- Holds the output shaft of a track drive, between a reducer and the sprocket.
- Datum: the reducer's output face; distances run outward along the shaft.
- The reducer has a 70 mm register, 4 deep, and four M8 threads on a 47.5 mm radius.
- The frame's side plate lies from 20 to 32, with a 72.5 mm hole and matching 9 mm holes.
- Two 30 × 55 × 13 ball bearings sit on the shaft from 6 to 19 and from 72 to 85.
- A 35 × 47 × 7 lip seal runs on a sleeve from 85 to 99, where the sprocket's hub begins.
- Sprocket load: 3.7 kN across the shaft, at 134.
- Mud and water outside. 400 needed yearly.

With the sprocket overhung, the outer bearing takes 3.7 × 121.5/66 = 6.8 kN, so the two seats must be in line. Both are one 55 mm bore, cut in a single pass from the reducer's end up to a shoulder at 85. The outer bearing rests on that shoulder, and a circlip in a 58 mm groove holds the inner one.

The part is turned from S235 hollow bar. Its 20 mm flange, 114 across, fills the space between reducer and side plate, and the inner bearing lies within it. The reducer's own four bolts clamp all three. A 3 mm spigot centres the housing in the register.

The 72 mm barrel leaves 8.5 mm of wall. At the flange it sees 6,800 × 58.5/24,200 = 16 MPa, so it is stiff rather than highly stressed.

Beyond the shoulder, a 47 mm bore takes the seal. The barrel ends at 97, 2 mm short of the turning hub.

CAD program (OpenSCAD, mm):

```openscad
// Bearing housing. Its flange lies between the frame's side plate and the reducer.
// z runs outward along the shaft, and the reducer's output face is at z = 386.

$fn = 192;
eps = 0.01;

LEAD_IN = 0.8;  // chamfer on shaft ends and seats
CLEAR_8 = 9;
SHAFT_BEARING = [30, 38.4, 55, 13];  // 6006
SHAFT_SEAL = [35, 47, 7];
SHAFT_BEARING_X = [392, 458];
HOUSING_D = 72;
HOUSING_FLANGE_D = 114;
HOUSING_FLANGE_T = 20;
HOUSING_PILOT = [70, 3];
HOUSING_END_X = 483;
CIRCLIP = [58, 2, 2.15];  // DIN 472 for a 55 bore: groove diameter, ring, groove width
REDUCER_BOLT_R = 47.5;
FRAME_X = 406;

flange = FRAME_X - HOUSING_FLANGE_T;
bore = SHAFT_BEARING[2];
start = flange - HOUSING_PILOT[1];
clip = SHAFT_BEARING_X[0];
shoulder = SHAFT_BEARING_X[1] + SHAFT_BEARING[3];
pilot = HOUSING_PILOT[0] - 0.05;
seal = SHAFT_SEAL[1];

outside = [
    [pilot - 2 * LEAD_IN, start],
    [pilot, start + LEAD_IN],
    [pilot, flange],
    [HOUSING_FLANGE_D, flange],
    [HOUSING_FLANGE_D, FRAME_X],
    [HOUSING_D, FRAME_X],
    [HOUSING_D, HOUSING_END_X - LEAD_IN],
    [HOUSING_D - 2 * LEAD_IN, HOUSING_END_X]
];

seal_seat = [
    [seal + 2 * LEAD_IN, HOUSING_END_X],
    [seal, HOUSING_END_X - LEAD_IN],
    [seal, shoulder]
];

groove = [
    [bore, clip],
    [CIRCLIP[0], clip],
    [CIRCLIP[0], clip - CIRCLIP[2]],
    [bore, clip - CIRCLIP[2]]
];

bore_mouth = [
    [bore, start + LEAD_IN],
    [bore + 2 * LEAD_IN, start]
];

// Revolves corners [diameter, z] about the z axis.
module turned(profile) {
    rotate_extrude()
        polygon([for (p = profile) [p[0] / 2, p[1]]]);
}

difference() {
    turned(concat(outside, seal_seat, [[bore, shoulder]], groove, bore_mouth));

    for (k = [0:3])
        rotate([0, 0, 45 + 90 * k])
            translate([REDUCER_BOLT_R, 0, flange - eps])
                cylinder(d = CLEAR_8, h = HOUSING_FLANGE_T + 2 * eps);
}
```
